A plastic fuel tank stands in a tray on each side of a tractor and must not jump out on rough ground. Design the piece that holds it down from above.

- Tank: 750 long, 560 wide, flat on top, with edges rounded to 40 mm. Full, it weighs about 290 kg.
- One M12 tie rod rises at each end of the tank, 381.5 mm from its middle, on the long centre line.
- The filler cap and the fuel pickup's cap leave 118 mm free on one side of that line and 138 mm on the other.
- Assume bumps that lift the full tank with a net force equal to its own weight, 2.9 kN.
- Diesel spills, dust, washing.
- Yearly need: 20.

Two rods and a flat tank top call for a straight bar across the top: 813 × 70 × 12 mm, laser cut from S355 and painted.

The tank pushes up along the bar while the rods hold its ends. With 1.45 kN at each rod and the push spread over the tank's flat 670 mm, the middle sees 1.45 × (381.5 - 167.5) = 310 N m. A section of 70 × 12 mm has 1,680 mm³, so the stress is 185 MPa, about half of yield.

The 70 mm width spreads the clamping on soft plastic and still leaves more than 80 mm to either cap, so the tank is filled with the bar in place. The holes are 13.5 mm, which lets the rods lean a little, and 25 mm of bar remains beyond each hole's centre. The corners are rounded to 10 mm for the hands that fill the tank.

The part in CadQuery (millimetres):

```python
"""Tank bar."""

import cadquery as cq

CLEAR = {3: 3.4, 4: 4.5, 5: 5.5, 6: 6.6, 8: 9, 10: 11, 12: 13.5, 16: 17.5, 20: 22, 24: 25}
TANK = (750, 560, 830)
TIE_X = TANK[0] / 2 + 6.5

result = (
    cq.Workplane("XY")
    .box(2 * TIE_X + 50, 70, 12, centered=(True, True, False))
    .edges("|Z")
    .fillet(10)
    .faces(">Z")
    .workplane(origin=(0, 0, 12))
    .pushPoints([(-TIE_X, 0), (TIE_X, 0)])
    .hole(CLEAR[12])
)
```
